- Bottom lid of a valve drive. It carries the position switches, their wires and the signal plug.
- Datum: the plate's centre, x along, y rearward.
- It closes a cover of 203 × 59 mm, on M5 screws at (±80, ±24).
- Plug: a 9-pin D-sub fitted from outside at (−88, 0). Its body is 10.4 × 19.4 mm, and its two M3 jack screws are 25 mm apart along y.
- Two switches inside, each on two M3 screws at x = −7 and x = 46, y = 5 and 19. Each must shift 3 mm either way along x, from outside, with the drive closed.
- A crosshead comes down to 10 mm above the plate. The wires must stay below it on their way to the plug.
- 400 a year, dry air, below 60 °C.

Everything here is a hole in a flat lid, so it is one laser-cut sheet of 5052-H32, 3 mm thick, with no bends.

The switches are set after the drive is closed. Their screws therefore come from below, through slots 3.4 mm wide that let each screw move 3 mm either way. Loosen two screws, slide the switch, tighten again.

The plug's cut-out is 11 × 20 mm, which leaves 0.3 mm round its body. Beside it are two M3 holes for the jack screws, tapped straight into the plate; 3 mm of thread is enough for a hand-tightened plug.

Three pairs of 3.5 mm holes take cable ties. They lead the wires along the front, beside the switches, and hold them flat on the plate, well under the 10 mm that the crosshead leaves.

The outline matches the cover, and four 5.5 mm holes pass its screws.

CAD program (CadQuery, mm):

```python
"""Base plate."""

import cadquery as cq

BODY_H = 148
BODY_TOP = 40.5
EDGE_R = 2
DRIVE_T = 59
BODY_LOW = BODY_TOP - BODY_H
NOTCH_H = 17
NOTCH_Z = BODY_LOW + NOTCH_H
DRIVE_W, HEAD_H = 203, 37
SEAM_Z = NOTCH_Z - HEAD_H
AIR_GAP = 0.5
BLOCK_TOP = SEAM_Z - AIR_GAP
BLOCK_H = 170
BLOCK_LOW = BLOCK_TOP - BLOCK_H
CROSS_H = 48
CROSS_LOW = BLOCK_LOW - CROSS_H
OPEN_MAGNET = (40, 5, CROSS_LOW)
HOOK_X = -15
HOOK_Y = 18.5
HOOK_Z = BLOCK_LOW + 16
HOOK_L = 108
SHUT_MAGNET = (HOOK_X, HOOK_Y, HOOK_Z - HOOK_L)  # stands over the first switch once the valve is shut and locked
PLATE_T = 3
COVER_SCREWS = [(x, y) for x in (-80, 80) for y in (-24, 24)]
SWITCH_SCREWS = [(6, -7), (6, 7)]
SWITCH_TRIM = 3
SWITCHES = [(SHUT_MAGNET[0] + 2, 12), (OPEN_MAGNET[0], 12)]  # shut and locked, open
SWITCH_HOLES = [(x + u, y + v) for x, y in SWITCHES for u, v in SWITCH_SCREWS]
TIES, TIE_D = [(15, -16), (-35, -16), (-72, -10)], 3.5  # they keep the leads under the crosshead's travel
TIE_HOLES = [(x, y + s * TIE_D) for x, y in TIES for s in (-1, 1)]
PLUG_X, PLUG_CUTOUT, PLUG_PITCH = -88, (11, 20, 2), 25  # D-sub 9 to IEC 60807-3
JACKS = [(PLUG_X, s * PLUG_PITCH / 2) for s in (-1, 1)]
CLEAR = {3: 3.4, 4: 4.5, 5: 5.5, 6: 6.6, 8: 9}


def rounded_plate(x, width, height, radius):
    return (
        cq.Workplane("XY")
        .center(x, 0)
        .rect(width, height)
        .extrude(PLATE_T)
        .edges("|Z")
        .fillet(radius)
    )


def holes(points, d):
    return cq.Workplane("XY").pushPoints(points).circle(d / 2).extrude(PLATE_T)


def slots(points, d, travel):
    return cq.Workplane("XY").pushPoints(points).slot2D(travel + d, d).extrude(PLATE_T)


plate = (
    rounded_plate(0, DRIVE_W, DRIVE_T, EDGE_R)
    .cut(rounded_plate(PLUG_X, *PLUG_CUTOUT))
    .cut(holes(COVER_SCREWS, CLEAR[5]))
    .cut(slots(SWITCH_HOLES, CLEAR[3], 2 * SWITCH_TRIM))
    .cut(holes(TIE_HOLES, TIE_D))
    .cut(holes(JACKS, 3))
)

result = plate
```
